This is one of the two skins that close each half of a target aircraft's tailplane; the same piece, turned over, serves as the upper skin to port and the lower to starboard, so 40 are needed a year. With x out from the centre line and y aft from the straight trailing edge, the chord is 805 mm at x = 0 and shrinks by 0.655 mm per mm; the inside half-thickness has corners at 2.35% of the chord (at 9%) and 3.7% (at 45%), rounded by 0.45 and 4.2 chords. Spars stand at y −475 to −455 and −160 to −140, a tip cap begins at x = 865, a control surface with a nose radius of 8.9 mm turns about y = −110 between ribs at x = 70 and 702, posts fill the middle to x = 48 and linkages to x = 51.6, and the air reaches 35 kPa of dynamic pressure.

The skin tapers and curves along the chord, so it is pressed from 5052 sheet and trimmed. This alloy forms cold without cracking and needs no heat treatment afterwards. The sheet is 1.5 mm, bonded to the spars.

It runs from x = 25 to 865 mm. The two skins of a half meet at the middle plane with a 0.3 mm glue line.

The control surface needs a cut-out from y = −121 aft, which leaves 2 mm ahead of its nose. The cut-out ends 0.3 mm beyond each rib's inner face. Outboard of it the skin goes on to the trailing edge, so the tip part stays a closed box.

In the middle the skin is cut back to x = 56, which clears the posts by 8 mm and the linkages by 4.4 mm. Cut edges on the outside that a hand meets are broken, by 0.4 mm at the leading and trailing edges and 0.3 mm at the cut-out and the tip. The edge round the middle is broken by 0.3 mm on both faces, from just behind the nose's bend to the trailing edge, as a hand passes it to reach the linkages and a square edge would cut it.

The model, in build123d:

```python
"""Tailplane skin."""

import math
from collections import namedtuple
from functools import cache
from build123d import *

UP = (0, 0, 1)
BOND = 0.15  # epoxy line
EDGE_BREAK, LONG_BREAK = 0.3, 0.4  # on pieces too large to tumble, the cut edges that a hand meets are filed; along the span, a little more
FOIL = [(0, 0), (0, 0.0042, 0.005), (0.09, 0.0235, 0.45), (0.45, 0.037, 4.2), (1, 0)]  # inside the skin, in chords
Surface = namedtuple("Surface", "chord sweep span skin root hinge flap spars")
WING = Surface(1220, 0.65, 1500, 2, 85, -165, (170, 700), [(-760, -740, 480), (-480, -460, 980), (-204, -184, 1465)])
TAIL = Surface(805, 0.655, 885, 1.5, 25, -110, (70, 702), [(-475, -455, 420), (-160, -140, 850)])
WING_EDGE = 3500
TIP = 20
CARRY_THROUGH, CARRY_CORNER, SPAR_SLOT = (-900, -400), 40, (188, 24)
PYLON_RIB = 20
TAIL_BAY = 56
CABLE_DROP = (713.5, -320)
GROMMET_HOLE = 9
END_PLAY = 0.3
PYLON = 730
SUSPENSION = 356  # the standard pitch of 14 inches
PYLON_POSTS = (2915, 2915 + SUSPENSION)
PYLON_PAD = 30


def shifted(corners, by):
    """The open outline that runs parallel to the given one, on its left."""
    ways = [(Vector(b[:2]) - Vector(a[:2])).normalized() for a, b in zip(corners, corners[1:])]
    result = []
    for corner, a, b in zip(corners, ways[:1] + ways, ways + ways[-1:]):
        point = Vector(corner[:2]) + Vector(UP).cross(a + b) * (by / (1 + a.dot(b)))
        result.append((point.X, point.Y, *(r - math.copysign(1, a.cross(b).Z) * by for r in corner[2:])))
    return result


def rounded(corners):
    """The edges of an open outline."""
    with BuildLine() as line:
        FilletPolyline([c[:2] for c in corners], radius=[c[2] for c in corners[1:-1]])
    return line.edges()


def wall(corners, thickness):
    """The section of a sheet that lies on the left of an open outline."""
    other = shifted(corners, thickness)
    return Face(Wire([*rounded(corners), *rounded(other), *(Edge.make_line(corners[i][:2], other[i][:2]) for i in (0, -1))]))


def outline(*corners):
    """The face inside a closed outline."""
    face = Face(Wire.make_polygon([c[:2] for c in corners]))
    for x, y, radius in (c for c in corners if len(c) == 3):
        face = face.fillet_2d(radius, [face.vertices().sort_by_distance((x, y, 0))[0]])
    return face


def each(frames, *places):
    return [frame * place for frame in frames for place in places]


def block(xs, ys, zs, mode=Mode.ADD):
    with Locations((min(xs), min(ys), min(zs))):
        Box(max(xs) - min(xs), max(ys) - min(ys), max(zs) - min(zs), align=Align.MIN, mode=mode)


def rod(diameter, start, end, places=(Pos(),), mode=Mode.ADD):
    """A cylinder along the z axis of each place."""
    with Locations(*each(places, Pos(0, 0, (start + end) / 2))):
        Cylinder(diameter / 2, abs(end - start), mode=mode)


def drill(places, diameter, depth, above=0.5):
    rod(diameter, -depth, above, places, Mode.SUBTRACT)


def filed(part, edges, steps=1, size=EDGE_BREAK, stroke=60):
    """The sliver that a file takes off an unbroken run of square edges, from end to end, in strokes of so many steps."""
    run, sections = Wire(edges), []
    for k in range(steps + 1):
        point, along = run @ (k / steps), run % (k / steps)
        edge = min(edges, key=lambda e: e.distance_to(point))
        normals = [face.normal_at(point) for face in part.faces() if edge in face.edges()]
        a, b = sorted(normals, key=lambda n: n.cross(normals[0] + normals[1]).dot(along))
        u, v = ((p * p.dot(q) - q).normalized() * size for p, q in ((a, b), (b, a)))
        point += along * size * ((k == steps) - (k == 0))
        sections.append(Wire.make_polygon([point + 2 * u - v, point + 2 * v - u, point - u - v]))
    return Compound([Solid.make_loft(sections[k:k + stroke + 1], steps == 1) for k in range(0, steps, stroke)])


def foil(s, x, grow=0):
    """The upper half of the section inside the skin, at a place along the span."""
    chord = s.chord - s.sweep * x
    return shifted([(chord * (u - 1), *(chord * v for v in rest)) for u, *rest in FOIL], grow)


def flap_radius(s):
    return -s.hinge * FOIL[3][1] / (1 - FOIL[3][0]) + s.skin


def cut_out_rim(xs, ys, grow, height):
    """A level of the chamfer round a skin's cut-out: so much larger than the cut-out, and parallel to the skin's flat rear slope."""
    (x0, x1), (y0, y1), slope = (xs[0] - grow, xs[1] + grow), (ys[0] - grow, ys[1]), FOIL[3][1] / (1 - FOIL[3][0])
    return Face(Wire.make_polygon([(x, y, height - slope * y) for x, y in ((x0, y0), (x1, y0), (x1, y1), (x0, y1))]))


def skin(s, lower=False):
    """One pressed skin, cut back for its control surface; its outer cut edges are broken, round the tailplane's middle the inner ones too, and epoxy poured into the nose closes the seam in front.

    The wing's begins in the middle, and is open there round the spars' posts and the servos.
    """
    start, end = 0 if s is WING else s.root, s.span - TIP - BOND
    with BuildPart() as sheet:
        loft([Plane.YZ.offset(x) * wall(foil(s, x), thickness) for x, thickness in ((start, s.skin), (end - EDGE_BREAK, s.skin), (end, s.skin - EDGE_BREAK))], ruled=True)
        split(bisect_by=Plane.XY.offset(BOND))
        runs = Wire.combine(sheet.edges().filter_by(lambda e: e.length > s.span / 4 and (e.center().Z < BOND + 0.01 or e.center().Y > 0)))
        runs = runs.sort_by(lambda run: run.position_at(0.5).Y)
        slivers = [filed(sheet.part, run.edges(), size=LONG_BREAK) for run in (runs[0], *runs[-2:])]
        xs, ys = (s.flap[0] - END_PLAY, s.flap[1] + END_PLAY), (s.hinge - flap_radius(s) - 2, 5)
        block(xs, ys, (-5, 50), Mode.SUBTRACT)
        for height, outward in ((s.skin, 1), (0, -1)):
            loft([cut_out_rim(xs, ys, grow, height + outward * (grow - EDGE_BREAK)) for grow in (-EDGE_BREAK, 2 * EDGE_BREAK)], ruled=True, mode=Mode.SUBTRACT)
        add(slivers, mode=Mode.SUBTRACT)
        if s is TAIL:
            with BuildSketch():
                add(outline((0, -700), (s.root, -700), (TAIL_BAY, -520), (TAIL_BAY, -90), (s.root, 1), (0, 1)))
            extrude(amount=50, mode=Mode.SUBTRACT)
            # A hand passes here to the linkages, so both faces are filed; the short edges are the sheet's thickness and the nose's bend
            middle = sheet.faces().filter_by(lambda f: f.center().X < TAIL_BAY + 1 and abs(f.normal_at().Z) < 0.01)
            rims = [rim for face in middle for rim in Wire.combine(face.edges().filter_by(lambda e: e.length > 10))]
            add([filed(sheet.part, rim.edges(), 30) for rim in rims], mode=Mode.SUBTRACT)
        if s is WING:
            with BuildSketch():
                for edge, beyond in zip(CARRY_THROUGH, (-s.chord - 10, 10)):
                    add(outline((-1, edge), (s.root, edge, CARRY_CORNER), (s.root, beyond), (-1, beyond)))
            extrude(amount=60, mode=Mode.SUBTRACT)
            for x, y, length, width, radius in skin_openings(lower):
                with BuildSketch(Plane((x, y, 0))):
                    RectangleRounded(length, width, radius)
                extrude(amount=50, mode=Mode.SUBTRACT)
            if lower:
                drill([Pos(*CABLE_DROP, 50)], GROMMET_HOLE, 50)
            mirror(about=Plane.YZ)
        if lower:
            mirror(about=Plane.XY, mode=Mode.REPLACE)
    return sheet.part


def skin_openings(lower):
    """Middle, size and corner radius of each opening in the port half of a wing skin."""
    slots = [(0, (fore + aft) / 2, *SPAR_SLOT, 3) for fore, aft, _ in WING.spars[:2]]
    return slots + [(PYLON, y - WING_EDGE, PYLON_RIB + 4, PYLON_PAD + 4, 3) for y in PYLON_POSTS if lower]


@cache
def make_tailplane_skin():
    return skin(TAIL)


result = make_tailplane_skin()
```
